- Upper shell of a robot car, with a camera tower on top.
- Datum: floor at mid-vehicle; x right, y forward, z up, in mm.
- Flat frame below: top at z 85.3, M2.5 threads at (±28, ±61.8).
- Boards 56 wide, y -41 to 44, stand above it; their posts and connectors rise through it. Plugs go down behind them to y -51.
- Tower: four posts with M2.5 studs, 3 long, at x ±43, y 6.4 and -51.6.
- Lower shell: 45° ends, inner faces through y ±74.8, z 43.7; M2.5 screws at x ±24 need threads here. Its walls are 72 apart inside.
- Tyres: 80 across, 42.5 wide, at x ±64.95, y ±48.8, z 40.
- Tail fittings, facing up and back: 12 button with 14 nut, 8 socket with 10 nut, 6.35 aerial socket, two 6.5 plugs.
- Length limit 220, aerial included. Lifted by the tower: 13 N.
- 2,000 a year.

Everything above and below meets at this shell, so I make it one folded piece of 2 mm 5052: laser cut and bent, after which the holes near the bends are drilled and the threads tapped.

The flat top rests on the frame at z 85.3, 5.3 mm above the tyres. Nose and tail slope down at 45°. A 90° bend then turns each into a lip that lies inside the lower shell's end. The lips are 71 mm wide, 0.5 mm a side inside the walls, and have 4.2 mm holes for clinch nuts. M2.5 clinch nuts ask for 4.8 mm from the hole's centre to the sheet's edge, or the edge bulges and the nut holds less. So the flat of both lips is 27 mm long, which gives 5.1 mm; 26 mm would leave only 4.1 mm.

The tail slope has about 30 mm of flat between its bends, room for the 14 mm nut, and takes all five fittings in a row.

The opening lets posts, connectors and plugs through and leaves sheet at the four tower posts. These screw into threads in the deck itself: 2 mm is 4.4 pitches, enough even if one post takes the whole 13 N lift. Short side wings drop between the tyres.

The model, in CadQuery:

```python
"""Deck."""

import math
import cadquery as cq

LENGTH = 182.9
SIDES = (1, -1)
ROOT2, TAN22 = math.sqrt(2), math.tan(math.radians(22.5))
CLEAR = {1.6: 1.8, 2: 2.3, 2.5: 2.9, 3: 3.3, 4: 4.5}  # clearance holes by screw size
BODY_T, BELLY, DECK_TOP, TUB_HALF = 2, 33.7, 87.3, 38
DECK_Z = DECK_TOP - BODY_T
DECK_HALF, DECK_BREAK, WING_BREAK, WING_TIP = 68, 67.8, 67, 81.7
NOSE_Y = LENGTH / 2 + 2 * BODY_T * (ROOT2 - 1)  # where slope and lip would meet
NOSE_Z = DECK_TOP - (NOSE_Y - DECK_BREAK)
TUB_BREAK = NOSE_Y - NOSE_Z + BELLY + BODY_T * ROOT2
LIP_L = 27  # leaves 5.1 from the clinch nuts' centres to the lip's end; they ask for 4.8
END_SCREW_X = 24
END_SCREW_AT = 10.5
DECK_SCREWS = [(x, y) for y in (61.8, -61.8) for x in (28, -28)]
CLINCH_HOLE = {2: 4.2, 2.5: 4.2, 4: 5.4}
PANEL_AT = 13.6  # down the tail slope
PLUG_X, BUTTON_X, JACK_X, ANTENNA_X = (-28, -15), 0, 15, 28
PLUG_D = 6.5
BUTTON_D = 12
JACK_D = 8
POST_X = 43
POST_Y = (6.4, -51.6)
MAIN_POSTS = [(s * POST_X, y) for y in POST_Y for s in SIDES]


def both(half):
    """An outline that is symmetric about x = 0, from its right half."""
    return [*half, *[(-p[0], *p[1:]) for p in reversed(half) if p[0]]]


def sheet(place, points, radius=0):
    """A flat piece of sheet with rounded corners; a point's third number is its own radius."""
    corners, arcs = [cq.Vector(*p[:2]) for p in points], []
    for k, p in enumerate(corners):
        r = points[k][2] if len(points[k]) > 2 else radius
        back, on = (corners[k - 1] - p).normalized(), (corners[(k + 1) % len(corners)] - p).normalized()
        half = back.getAngle(on) / 2
        arcs.append([p + back * (r / math.tan(half)), p + (back + on).normalized() * (r / math.sin(half) - r), p + on * (r / math.tan(half))] if r else [p])
    start = arcs[-1][-1]
    outline = cq.Workplane(cq.Plane(place)).moveTo(start.x, start.y)
    for arc in arcs:
        outline = outline.lineTo(arc[0].x, arc[0].y)
        if len(arc) == 3:
            outline = outline.threePointArc((arc[1].x, arc[1].y), (arc[2].x, arc[2].y))
    return outline.close().extrude(BODY_T)


def after_bend(edge, angle, t):
    """The place of the flange that follows a bend; edge has x along the bend, y toward the flange and the sheet on z = 0 to t."""
    centre = 2 * t if angle > 0 else -t
    return edge * cq.Location((0, 0, centre), (1, 0, 0), angle) * cq.Location((0, 0, -centre))


def bend(edge, angle, t, half):
    """A bend of inside radius t, over half to each side of the edge's middle."""
    centre = 2 * t if angle > 0 else -t
    section = cq.Workplane(cq.Plane(edge * cq.Location((0, 0, 0), (1, 0, 0), 90)))
    return section.rect(2 * half, t, centered=(True, False)).revolve(abs(angle), (0, centre, 0), (math.copysign(1, angle), centre, 0))


def ahead(place, length):
    return place * cq.Location((0, length, 0))


def right_edge(x, z):
    return cq.Location((x, 0, z), (0, 0, 1), -90)


SETBACK_45, SETBACK_90 = 2 * BODY_T * TAN22, 2 * BODY_T
DECK_FLAT, TUB_FLAT = DECK_BREAK - SETBACK_45, TUB_BREAK - SETBACK_45
SLOPE_L = (NOSE_Y - DECK_BREAK) * ROOT2 - SETBACK_45 - SETBACK_90
DECK_END = cq.Location((0, DECK_FLAT, DECK_Z))
SLOPE = after_bend(DECK_END, -45, BODY_T)
TUB_END = after_bend(cq.Location((0, TUB_FLAT, BELLY)), 45, BODY_T)
HALF_TURN = cq.Location((0, 0, 0), (0, 0, 1), 180)
END_SCREWS = [(s * END_SCREW_X, END_SCREW_AT) for s in SIDES]  # on TUB_END


def panel(x):
    """A place on the outside of the tail slope, z outward."""
    return HALF_TURN * SLOPE * cq.Location((-x, PANEL_AT, BODY_T))


wing_x, wing_root, wing_half, lip_half = WING_BREAK - SETBACK_45, 29, 14.5, TUB_HALF - BODY_T - 0.5
wing_l = (WING_TIP + SETBACK_90 * (ROOT2 - 1) - WING_BREAK) * ROOT2 - SETBACK_45 - SETBACK_90
relief = [(wing_x, wing_root), (wing_x - 1, wing_root, 0.9), (wing_x - 1, wing_root + 2, 0.9), (66.3, wing_root + 2, 0.5), (66.3, 35.5, 1), (DECK_HALF, 37.3, 1), (DECK_HALF, DECK_FLAT)]
front, rear = [(31, 53.3), (25.5, 58.7), (18.3, 58.7), (15, 62.1)], [(21.5, -60.2), (24.5, -57.5), (24.5, -43.3)]
tab = [(-31, 14, 0.5), (-29.8, 12.8, 0.5), (-29.8, 8.2, 0.5), (-31, 7, 0.5)]

# the flat top, with its window and screw holes
top = cq.Location((0, 0, DECK_Z))
window = [*rear, (28.5, -39.2), (39.3, -39.2), (39.3, 21.8), (31, 21.8), *both(front), *tab, (-31, -37), *[(-x, y) for x, y in reversed(rear)]]
deck = (
    sheet(top, both([*[(p[0], -p[1], *p[2:]) for p in reversed(relief)], *relief]))
    .cut(sheet(top, window, 1.5))
    .faces(">Z")
    .workplane(origin=(0, 0, DECK_TOP))
    .pushPoints(DECK_SCREWS)
    .hole(CLEAR[2.5])
    .pushPoints(MAIN_POSTS)  # tapped in the sheet: 4.4 pitches, which strip at 1.6 kN
    .hole(2.5)
)

# one end's slope and lip
slope_end = ahead(SLOPE, SLOPE_L)
end = (
    bend(DECK_END, -45, BODY_T, DECK_HALF)
    .union(sheet(SLOPE, both([(DECK_HALF, 0), (DECK_HALF, 9.9, 1), (59, 19, 1), (46.5, 19, 1), (37.5, SLOPE_L - 1), (lip_half, SLOPE_L - 1), (lip_half, SLOPE_L)])))
    .union(bend(slope_end, -90, BODY_T, lip_half))
    .union(sheet(after_bend(slope_end, -90, BODY_T), both([(lip_half, 0), (lip_half, LIP_L - 5, 1), (lip_half - 5, LIP_L, 1)])))
    .cut(cq.Workplane(cq.Plane(TUB_END)).pushPoints(END_SCREWS).circle(CLINCH_HOLE[2.5] / 2).extrude(2 * BODY_T + 1))
)

# one side's wing and lip
wing_edge = right_edge(wing_x, DECK_Z)
wing_place = after_bend(wing_edge, -45, BODY_T)
wing_end = ahead(wing_place, wing_l)
wing = (
    bend(wing_edge, -45, BODY_T, wing_root)
    .union(sheet(wing_place, both([(wing_root, 0), (wing_half, wing_l)])))
    .union(bend(wing_end, -90, BODY_T, wing_half))
    .union(sheet(after_bend(wing_end, -90, BODY_T), both([(wing_half, 0), (9, 6, 1)])))
)

for flange in (end, wing):
    deck = deck.union(flange).union(flange.rotate((0, 0, 0), (0, 0, 1), 180))

for x, d in ((PLUG_X[0], PLUG_D), (PLUG_X[1], PLUG_D), (BUTTON_X, BUTTON_D + 0.2), (JACK_X, JACK_D + 0.2), (ANTENNA_X, 6.5)):
    deck = deck.cut(cq.Workplane(cq.Plane(panel(x))).circle(d / 2).extrude(-BODY_T))

result = deck
```
